- Contact between a sealed car plug and a circuit board, for a 12 V signal or supply of under 50 mA.
- Datum: the contact's tip, on the centreline of its blade.
- The plug's female terminal takes a blade 1.2 mm wide and 0.6 mm thick, and needs a lead-in.
- Plastic is moulded round the contact from 8 mm behind the tip. Pushing the plug on must not drive the contact through it.
- The blade stands on edge to the board, which runs parallel to it. The board's near face is 2.8 mm below the centreline, it is 1.6 mm thick, and the contact is soldered into a 1.7 mm hole, 13 mm behind the tip.
- Three in each product, so 600,000 a year.

Since the blade stands on edge to the board, the whole contact can be a flat L. I blank it from 0.6 mm C260 brass strip in one stroke, so there is no bend to spring back, and tin it for contact and solder.

The blade is 1.2 mm wide and narrows over its last millimetre. The two flat faces are bevelled at the tip as well, which takes a coining blow besides the blanking. The leg drops 6 mm from the centreline and ends 1.6 mm beyond the board, enough for a solder fillet. At 1.2 x 0.6 mm its diagonal is 1.34 mm, so it enters the 1.7 mm hole with room to spare.

The elbow lies inside the plastic. It keys the contact there, so the plug's push is not left to the solder joint.

CAD program (CadQuery, mm):

```python
"""Signal pin.

The origin lies 13 mm behind the tip, where the centrelines of blade and leg cross; the blade points to -Y and the leg to -Z.
"""

import cadquery as cq

SOCKET_Z = 14.3
PIN_W = 1.2
PIN_T = 0.6
PIN_TIP_Y = -1
PIN_Y = 12
PIN_FOOT_Z = 8.3

h, tip, foot = PIN_W / 2, PIN_TIP_Y - PIN_Y, PIN_FOOT_Z - SOCKET_Z

pin = (
    cq.Workplane("YZ")
    .polyline([
        (tip, -0.3), (tip + 1, -h), (-h, -h), (-h, foot + 0.6), (-0.3, foot),
        (0.3, foot), (h, foot + 0.6), (h, h), (tip + 1, h), (tip, 0.3),
    ])
    .close()
    .extrude(PIN_T / 2, both=True)
)
pin = pin.edges("|X").edges(cq.selectors.NearestToPointSelector((0, -h, -h))).fillet(0.3)
pin = pin.edges("|X").edges(cq.selectors.NearestToPointSelector((0, h, h))).fillet(1)

# The tip is bevelled on both contact faces
for face in (PIN_T / 2, -PIN_T / 2):
    bevel = (
        cq.Workplane("XY")
        .polyline([(face / 2, tip), (face, tip), (face, tip + PIN_T)])
        .close()
        .extrude(PIN_W, both=True)
    )
    pin = pin.cut(bevel)

result = pin
```
